- Function: carries the last clamp of a cable loop that bends round a robot's elbow.
- Datum: the centre of a machined pad on the aluminium elbow casting, 19 mm long (x) and 44 mm wide (y). It can be tapped 10 mm deep.
- The clamp's seat must lie 82 mm above the pad and parallel to it. There it is level with the clamp on the lower arm, so the loop lies flat.
- The clamp's centre is at x = -36, y = -10. Its two M5 screws are 26 mm apart, on a line turned 10 degrees from x. The clamp's foot is 24 x 38 mm.
- The cables can pull with 50 N in any direction, 32 mm above the seat.
- The clamp is opened from outside to change the harness.
- Dust and spatter; 400 a year.

The seat lies 82 mm above the pad and to one side of it, which calls for a Z: a foot, an upright and a flange that points the other way. One strip of 4 mm S235, laser-cut and bent twice, gives that shape without welding.

The pull acts 114 mm above the pad and 25 mm out from the upright, so the lower bend sees up to 50 x 0.117 = 5.9 N m. Over a strip 44 x 4 mm that is about 50 MPa, which mild steel bears with ease.

The width is the pad's 44 mm. The foot is 22 mm long and is held by two M5 screws 24 mm apart. The flange reaches 48 mm out, far enough to back the clamp along x.

The clamp's screws go into threads in the flange, five turns in 4 mm, so no nut has to be held behind it. All holes are made in a jig after bending, which keeps the bends' tolerance out of the clamp's position. The steel is zinc-plated.

The model, in FreeCAD:

```python
"""Elbow bracket. x = 0 is the upright's outer face, 11 mm from the pad's centre toward the clamp, so the clamp's x = -36 is -25 here; y and z start at the pad's centre."""

import math
import FreeCAD as App
import Part
from FreeCAD import Vector

CLEAR = {3: 3.4, 4: 4.5, 5: 5.5, 6: 6.6, 8: 9, 10: 11, 12: 13.5, 14: 15.5}
BRACKET_T = 4
ANCHOR_BRACKET = (22, 44, 82, 48)
ANCHOR_SCREWS, J3_ANCHOR = (15, 24), (-25, -10, 100)  # the clamp's place on the flange, and its heading
TRUNK_CLIP_PITCH = 26
TRUNK_CLIP_SCREWS = [(0, side * TRUNK_CLIP_PITCH / 2) for side in (-1, 1)]


def outline(points, y=0):
    """A face through (x, z) points; a third value rounds that corner."""
    corners = [Vector(p[0], y, p[1]) for p in points]
    bends = []
    for i, p in enumerate(points):
        corner = corners[i]
        if len(p) == 2:
            bends.append((corner, None, corner))
            continue
        radius = p[2]
        before = (corners[i - 1] - corner).normalize()
        after = (corners[(i + 1) % len(corners)] - corner).normalize()
        half = before.getAngle(after) / 2
        inward = (before + after).normalize()
        start = corner + before * (radius / math.tan(half))
        middle = corner + inward * (radius / math.sin(half) - radius)
        end = corner + after * (radius / math.tan(half))
        bends.append((start, middle, end))
    edges = []
    for (start, middle, end), following in zip(bends, bends[1:] + bends[:1]):
        if middle is not None:
            edges.append(Part.Arc(start, middle, end).toShape())
        edges.append(Part.LineSegment(end, following[0]).toShape())
    return Part.Face(Part.Wire(edges))


def through_hole(spot, d):
    """A hole through the sheet, down from a spot on its upper face."""
    return Part.makeCylinder(d / 2, BRACKET_T + 2, spot + Vector(0, 0, 1), Vector(0, 0, -1))


ANCHOR_SPOTS = [(ANCHOR_SCREWS[0], side * ANCHOR_SCREWS[1] / 2) for side in (-1, 1)]
ELBOW_CLAMP = App.Placement(
    Vector(J3_ANCHOR[0], J3_ANCHOR[1], ANCHOR_BRACKET[2]),
    App.Rotation(Vector(0, 0, 1), J3_ANCHOR[2]),
)
screws = [through_hole(Vector(x, y, BRACKET_T), CLEAR[5]) for x, y in ANCHOR_SPOTS]
clamp_screws = [through_hole(ELBOW_CLAMP.multVec(Vector(x, y, 0)), 5) for x, y in TRUNK_CLIP_SCREWS]  # tapped M5

(foot, wide, high, flange), t = ANCHOR_BRACKET, BRACKET_T
section = [(foot, 0), (0, 0, 2 * t), (0, high - t, t), (-flange, high - t), (-flange, high), (t, high, 2 * t), (t, t, t), (foot, t)]
bracket = outline(section, -wide / 2).extrude(Vector(0, wide, 0))

# upright edges at the free ends of the foot and the flange
corner_edges = [
    e for e in bracket.Edges
    if min(abs(e.CenterOfMass.x - foot), abs(e.CenterOfMass.x + flange)) < 0.001
    and abs(e.CenterOfMass.y) > 1
]
bracket = bracket.makeFillet(t, corner_edges)

for hole in screws + clamp_screws:
    bracket = bracket.cut(hole)

result = bracket
Part.show(result)
```
